We need a hold-down for the battery of an indoor robot, 200 a year. The pack weighs 6 kg and measures 150 mm across and 180 mm long. It sits in an opening 156 mm wide in a steel base plate, on a soft foam pad.

Datum: the plate's top face and the pack's middle. With the pad pressed down by 2 mm, the pack's top is 76.1 mm above the plate. Two M6 threads wait in the plate at 94 mm to either side, on a line 32 mm behind the pack's middle. On top, the carrying handle starts 60 mm behind the middle and must stay free.

If the robot falls over, the pack's 59 N hang on this part. It comes off with one hex key whenever the battery is changed. Dry indoor air.

The pack must be held down over its full width and freed quickly, so one bridge with two feet does the job. It is laser-cut from 1.9 mm mild steel, bent four times and zinc plated.

The legs stand 156 mm apart inside, in line with the plate's opening, which leaves 3 mm on each side of the pack. The top's underside is 76.1 mm above the feet, so tightening the screws presses the pad by its 2 mm.

A width of 30 mm ends 13 mm short of the handle. With 59 N spread over the span, the top bends with 59 x 156 / 8 = 1,150 N mm. Its section of 18 mm³ sees 64 MPa, well below the steel's 235. The foam's push adds to that and is to be measured.

The feet reach out to 104 mm and have 6.6 mm holes for the M6 screws. Their free corners are rounded for the hands that lift the pack out.

The part in CadQuery (millimetres):

```python
"""Battery strap. z = 0 is the base plate's top face; y = 0 is the line of the two screws, 32 mm behind the pack's middle."""

import cadquery as cq

BASE_T = 7.94
GAUGE_14 = 1.9
CLEARANCE = {3: 3.4, 4: 4.5, 6: 6.6, 8: 9}  # holes for metric screws
SIDES = (-1, 1)
CASTOR_H = 100  # floor to the base plate's underside
BASE_Z = CASTOR_H + BASE_T
BATTERY, BATTERY_FLOOR, PAD_T, PAD_SQUEEZE = (150, 180, 120), 60, 6, 2  # the pack across, long and high; the pad's underside above the floor; the pad's thickness and squeeze
BATTERY_WELL_W = BATTERY[0] + 6
BATTERY_STRAP_W = 30
BATTERY_SCREW_X = 94
BATTERY_Z = BATTERY_FLOOR + PAD_T - PAD_SQUEEZE
BATTERY_TOP = BATTERY_Z + BATTERY[2]

STRAP_RISE, STRAP_LEG, STRAP_END = BATTERY_TOP - BASE_Z, BATTERY_WELL_W / 2, BATTERY_SCREW_X + 10

strap = (
    cq.Workplane("XZ")
    .polyline([
        (-STRAP_END, 0),
        (-STRAP_LEG, 0),
        (-STRAP_LEG, STRAP_RISE),
        (STRAP_LEG, STRAP_RISE),
        (STRAP_LEG, 0),
        (STRAP_END, 0),
        (STRAP_END, GAUGE_14),
        (STRAP_LEG + GAUGE_14, GAUGE_14),
        (STRAP_LEG + GAUGE_14, STRAP_RISE + GAUGE_14),
        (-STRAP_LEG - GAUGE_14, STRAP_RISE + GAUGE_14),
        (-STRAP_LEG - GAUGE_14, GAUGE_14),
        (-STRAP_END, GAUGE_14),
    ])
    .close()
    .extrude(BATTERY_STRAP_W / 2, both=True)
)

# bends, with an inner radius of one thickness
strap = strap.edges("|Y exc (<Z or >Z or <X or >X)").fillet(GAUGE_14)
strap = strap.edges("(|Y and (<Z or >Z)) exc (<X or >X)").fillet(2 * GAUGE_14)

# the four free corners
strap = strap.edges("|Z and (<X or >X)").fillet(3)

# screw holes
strap = (
    strap.copyWorkplane(cq.Workplane("XY", origin=(0, 0, GAUGE_14)))
    .pushPoints([(side * BATTERY_SCREW_X, 0) for side in SIDES])
    .hole(CLEARANCE[6])
)

result = strap
```
